This part closes the back of a 2 in air cylinder and sits flat on the customer's machine plate. Take that outer face as the datum.

The barrel, 57.1 mm outside, ends at 9.15 mm and carries an O-ring of 1.78 mm cord on a 54.5 mm step, 2.4 mm wide, which seals outward on your part. The piston lands at 9.15 too, with blows of 9.5 kN; its central hub, 20 mm across with a 2 mm root radius, then reaches down to 4.15. Four #10-32 x 1 1/8 in socket screws on a 65.1 mm circle pull the front cap on. That cap is tapped from 23.4 to 36.6 mm, and neither end may have anything proud. Four #10 mounting screws pass through on a 68.26 mm circle, midway between. A radial 1/8 NPT port, 22.5° from the nearest screws, feeds the chamber at up to 17.2 bar. Volume: 2,000 a year.

The screw length settles where the heads bear. Counterbores 5.1 mm deep sink the 4.83 mm heads and put 10.3 mm of thread into the front cap, with the tips still 2.9 mm inside its face.

The cap is turned from 6061-T6 bar, drilled, given its taper port and anodised black; the O-ring's sealing wall needs a turned surface in any case. A thickness of 13.2 mm leaves 1.5 mm of metal on either side of the port's thread.

A pocket 22 mm across takes the piston's hub with 0.5 mm to spare below it. The 3.65 mm left under it sees about 0.75 × 1.72 × 11² / 3.65² = 12 MPa at full pressure.

The port stops 1.3 mm short of the barrel seat. From there a 3.2 mm drilling carries the air behind the seat to a 4 mm hole in the floor. A 0.5 mm relief lets pressure reach the piston while it rests there.

The model, in build123d:

```python
"""Rear cap. The closed cap, in which the tie bolts' heads are sunk."""

import math
from build123d import *

EDGE = 0.3  # broken edges, and lead-ins at 45 degrees
CORNER_R = 0.3  # inside corners of turned seats
CAP_D = 79.4
CAP_T = 13.2
SEAT_D = 57.2  # pilots the barrel, and its wall is the O-ring's sealing face
SEAT_DEPTH = 4.05
SEAT_LEAD = 0.8  # lead-in, whose mouth is wider than the O-ring on the barrel
SEAT_ANGLE = 30
SEAT_RISE = SEAT_LEAD * math.tan(math.radians(SEAT_ANGLE))
FLOOR = CAP_T - SEAT_DEPTH  # the piston's stop, from the outer face
RELIEF_D = 35.6  # lets air spread over the piston while it rests on its stop
RELIEF_DEPTH = 0.5
RELIEF_Z = FLOOR - RELIEF_DEPTH
PORT_PITCH = 25.4 / 27
PORT_TAPER = 1 / 16  # on the diameter
PORT_PITCH_D = 9.49  # E1
PORT_THREAD_H = 0.65  # the standard allows 0.634 to 0.753
PORT_D = PORT_PITCH_D + PORT_THREAD_H
PORT_MINOR_D = PORT_PITCH_D - PORT_THREAD_H
PORT_Z = CAP_T / 2
PORT_SINK_D = 11.0
PORT_GAUGE = (PORT_SINK_D - PORT_D) / 2  # below the rim
PORT_HAND_TIGHT = 4.1  # L1
PORT_SPARE_TURNS = 4  # three for the wrench (L3), and one for the fitting's tolerance
PORT_THREAD_L = PORT_GAUGE + PORT_HAND_TIGHT + PORT_SPARE_TURNS * PORT_PITCH  # full thread, from the rim
PORT_DEPTH = 9.8
PASSAGE_D = 3.2  # runs on inward behind the seat, and passes the air for full speed
INLET_D = 4.0  # from the relief's rim down to the passage
INLET_R = 16.5
INLET_Z = 4.5  # its flat bottom
BOLTS = 4
BOLT_CIRCLE = 65.1
BOLT_ANGLE = 22.5  # from the ports to the nearest bolt
CLEAR_D = 5.15  # 13/64 in clearance for #10 screws
CBORE_D = 8.35  # 21/64 in
CBORE_DEPTH = 5.1
MOUNT_CIRCLE = 68.26  # 2 11/16 in
MOUNT_ANGLE = BOLT_ANGLE - 180 / BOLTS
HUB_H = 5.0
POCKET_D = 22.0  # takes the hub, in the rear cap
POCKET_Z = FLOOR - HUB_H - 0.5  # its floor
UP = (Align.CENTER, Align.CENTER, Align.MIN)
DOWN = (Align.CENTER, Align.CENTER, Align.MAX)


def circles(shape, d, z):
    """The round edges of diameter d that lie at height z."""
    return [e for e in shape.edges().filter_by(GeomType.CIRCLE) if abs(2 * e.radius - d) < 1e-3 and abs(e.arc_center.Z - z) < 1e-3]


def port_d(gauge_d, depth):
    """What a diameter of the port's gauge plane has tapered to at that depth below the rim."""
    return gauge_d - PORT_TAPER * (depth - PORT_GAUGE)


def make_cap_body():
    """What both caps share: seat, relief, taper port and air passage. The outer face is z = 0, the port points to +x."""
    port = Axis((CAP_D / 2, 0, PORT_Z), (-1, 0, 0))
    with BuildPart() as cap:
        Cylinder(CAP_D / 2, CAP_T, align=UP, rotation=(0, 0, 180))
        with Locations((0, 0, CAP_T)):
            Hole(SEAT_D / 2, SEAT_DEPTH)
            Cone(SEAT_D / 2, SEAT_D / 2 + SEAT_RISE, SEAT_LEAD, align=DOWN, mode=Mode.SUBTRACT)
            Hole(RELIEF_D / 2, SEAT_DEPTH + RELIEF_DEPTH)
        chamfer(circles(cap, CAP_D, 0) + circles(cap, CAP_D, CAP_T), EDGE)
        fillet(circles(cap, SEAT_D, FLOOR) + circles(cap, RELIEF_D, RELIEF_Z), CORNER_R)
        with BuildSketch(Plane(port.position, x_dir=(0, 1, 0), z_dir=(0, 0, 1))):
            with BuildLine():
                Polyline((0, 0), (PORT_SINK_D / 2, 0), (PORT_D / 2, PORT_GAUGE), (port_d(PORT_D, PORT_THREAD_L) / 2, PORT_THREAD_L),
                         (port_d(PORT_MINOR_D, PORT_THREAD_L) / 2, PORT_THREAD_L), (port_d(PORT_MINOR_D, PORT_DEPTH) / 2, PORT_DEPTH),
                         (0, PORT_DEPTH), close=True)
            make_face()
        revolve(axis=port, mode=Mode.SUBTRACT)
        with Locations(Plane(port.position, z_dir=(1, 0, 0))):
            Hole(PASSAGE_D / 2, CAP_D / 2 - INLET_R)
        with Locations((INLET_R, 0, FLOOR)):
            Hole(INLET_D / 2, FLOOR - INLET_Z)
    return cap.part


with BuildPart() as cap:
    add(make_cap_body())
    with Locations((0, 0, RELIEF_Z)):
        Hole(POCKET_D / 2, RELIEF_Z - POCKET_Z)
    chamfer(circles(cap, POCKET_D, RELIEF_Z), EDGE)
    with Locations((0, 0, CAP_T)):
        with PolarLocations(BOLT_CIRCLE / 2, BOLTS, BOLT_ANGLE):
            CounterSinkHole(CLEAR_D / 2, CLEAR_D / 2 + EDGE, CAP_T, 90)
        with PolarLocations(MOUNT_CIRCLE / 2, BOLTS, MOUNT_ANGLE):
            CounterSinkHole(CLEAR_D / 2, CLEAR_D / 2 + EDGE, CAP_T, 90)
    with PolarLocations(BOLT_CIRCLE / 2, BOLTS, BOLT_ANGLE):
        Cylinder(CBORE_D / 2, CBORE_DEPTH, align=UP, mode=Mode.SUBTRACT)
    chamfer(circles(cap, CBORE_D, 0) + circles(cap, CLEAR_D, 0), EDGE)

result = cap.part
```
